Please design the shaft between the two belt stages of a robot's turn drive. Measure from the bottom face of the lower bearing.

- Bearings, 8 mm bore and 7 mm wide: at 0 to 7 mm and 21 to 28 mm. The shaft must keep them apart.
- Large pulley, 8 mm bore: at 33.5 to 52.5 mm, M4 set screw at 37 mm, belt at 46.5 mm.
- Small pulley, 8 mm bore: at 53.8 to 67.3 mm, set screw and belt at 60.5 mm.

Both pulleys go on from the top, after the bearings. At its peak the shaft carries 1.8 N m from one pulley to the other, with belt pulls of 80 N on the large and 200 N on the small one. It reverses often. The drive is dry and enclosed. 150 a year.

Everything hangs beyond the upper bearing, so bending there sets the strength: 200 N x 36 mm + 80 N x 22 mm = 9 N m at worst. On 8 mm diameter that is 178 MPa. C45 yields at about 340 MPa, so the bearings' bore can also be the shaft's size; its fatigue life at these peaks is to be tested.

It is turned in a collet with the long end on a centre. An 11.5 mm shoulder from 7 to 21 mm sets the bearings 14 mm apart and touches only their inner rings.

A flat 0.5 mm deep runs from 33 mm to the top end at 67 mm. Both set screws bear on it, so neither pulley depends on friction alone when the drive reverses, and the pulleys still slide on from the top. At 1.8 N m a screw sees about 510 N.

The model, in build123d:

```python
"""Countershaft."""

from build123d import *

LEAD_IN = 0.4
FLAT = 0.5  # depth of the flat for the set screws
COUNTERSHAFT, COUNTER_FLAT = [(8, 0, 7), (11.5, 7, 21), (8, 21, 67)], 33


def block(x0, x1, y0, y1, z0, z1, mode=Mode.ADD):
    with Locations(((x0 + x1) / 2, (y0 + y1) / 2, (z0 + z1) / 2)):
        Box(abs(x1 - x0), abs(y1 - y0), abs(z1 - z0), mode=mode)


def contour(steps, side=1, edge=LEAD_IN):
    """(radius, z) along turned steps, with their sharp edges chamfered; side is -1 for a bore."""
    points = []
    for k, (d, z0, z1) in enumerate(steps):
        r, c = d / 2, min(edge, (z1 - z0) / 4)
        before, after = (not 0 <= n < len(steps) or side * (d - steps[n][0]) > 0 for n in (k - 1, k + 1))
        points += [(r - side * c, z0), (r, z0 + c)] if before else [(r, z0)]
        points += [(r, z1 - c), (r - side * c, z1)] if after else [(r, z1)]
    return points


def half_section(outside, inside=None, edge=LEAD_IN):
    bore = contour(inside, -1, edge) if inside else [(0, outside[0][1]), (0, outside[-1][2])]
    with BuildSketch(Plane.XZ) as section:
        Polygon(*contour(outside, 1, edge), *reversed(bore), align=None)
    return section.sketch


d, _, top = COUNTERSHAFT[-1]
with BuildPart() as shaft:
    revolve(half_section(COUNTERSHAFT), Axis.Z)
    block(d / 2 - FLAT, d, -d, d, COUNTER_FLAT, top, Mode.SUBTRACT)

result = shaft.part
```
